Electronics and batteries in a deep-sea glass sphere stand on four rubber mounts. The glass cannot be drilled for them, so a base is needed at the bottom of the sphere.

All positions are from the sphere's centre.

- Sphere: 202 mm inside radius. At full depth it closes in by up to 0.8 %.
- Mounts: 20 mm in diameter, with M6 studs 18 mm long, at x = ±45, y = ±78. They stand on a plane at z = −152.
- A bonding jig locates the base by two 4 mm pins at x = 0, y = ±80, so that the chassis lines up with the outside of the sphere.
- Load: a chassis of up to 8.5 kg at twice gravity, 167 N, in any direction. Its centre of mass is at about z = −60.
- Dry inside, about 2 °C; a magnetic sensor sits 0.3 m above.
- 24 a year.

At full depth the glass under the base's rim draws in by up to 0.8 % of 110 mm, almost 1 mm, so the base must not be glued hard. I turn its underside to a sphere of 200 mm radius, which leaves a 2 mm bed for elastic sealant. The bonded face is about 25,000 mm², so a straight pull of 167 N puts less than 0.01 MPa on it. Sideways, the load acts about 120 mm above the bed and also tilts the ring with 20 N·m, which adds about 0.02 MPa at the rim. Elastic polyurethane sealant tears only at around 1 MPa, so the bond holds.

PVC is non-magnetic, bonds well and takes threads. A round part with a spherical face suits the lathe; the holes are drilled afterwards.

The mounts stand on a radius of 90 mm, so the ring runs from 70 to 110 mm, which supports their full width. The open middle saves weight.

At the mounts the ring is 26.6 mm thick. The M6 threads are 20 mm deep for the 18 mm studs, and the drill's point stops 2 mm above the underside. Two blind holes, 4 mm wide and 6 mm deep, take the jig's pins.

The part in CadQuery (millimetres):

```python
"""Seat ring. Its origin is the sphere's centre."""

import cadquery as cq

GLASS_R, GLASS_WALL = 216, 14
BORE_R = GLASS_R - GLASS_WALL
RING_D, RING_ID, RING_TOP = 220, 140, -152
BED_T = 2  # elastic: at full depth the glass under the ring's rim draws in 0.9 a side
INDEX_D, INDEX_L, INDEX_SPOTS = 4, 6, [(0, -80), (0, 80)]  # for the pins of the bonding jig
BUFFER_TAP = 20
BUFFER_SPOTS = [(x, y) for x in (-45, 45) for y in (-78, 78)]
PITCH = {3: 0.5, 4: 0.7, 5: 0.8, 6: 1, 8: 1.25, 10: 1.5}
TAP_DRILL = {3: 2.5, 4: 3.3, 5: 4.2, 6: 5, 8: 6.8}
RUN_OUT = 3  # pitches of plain hole under a blind thread
POINT = 0.3  # height of a drill's point, in diameters


def turned(*profile):
    """Revolves a profile of (radius, z) corners about Z."""
    return cq.Workplane("XZ").polyline(profile).close().revolve(360, (0, 0), (0, 1))


def blind_thread(size, depth):
    """What drill and tap take out, from z = 0 downward."""
    core, floor = TAP_DRILL[size] / 2, depth + RUN_OUT * PITCH[size]
    return turned(
        (0, 0), (0, -floor - 2 * POINT * core), (core, -floor), (core, -depth), (size / 2, -depth), (size / 2, 0)
    )


def blind_hole(diameter, depth):
    """What a twist drill takes out, from z = 0 downward."""
    return turned((0, 0), (0, -depth - POINT * diameter), (diameter / 2, -depth), (diameter / 2, 0))


def at_top(tool, spots):
    """Copies of a tool at spots on the ring's top."""
    top = cq.Workplane("XY", origin=(0, 0, RING_TOP))
    return top.pushPoints(spots).eachpoint(lambda loc: tool.val().moved(loc), True)


ring = (
    cq.Workplane("XY", origin=(0, 0, RING_TOP))
    .circle(RING_D / 2)
    .circle(RING_ID / 2)
    .extrude(-BORE_R)
    .intersect(cq.Workplane("XY").sphere(BORE_R - BED_T))
    .cut(at_top(blind_thread(6, BUFFER_TAP), BUFFER_SPOTS))
    .cut(at_top(blind_hole(INDEX_D, INDEX_L), INDEX_SPOTS))
)

result = ring
```
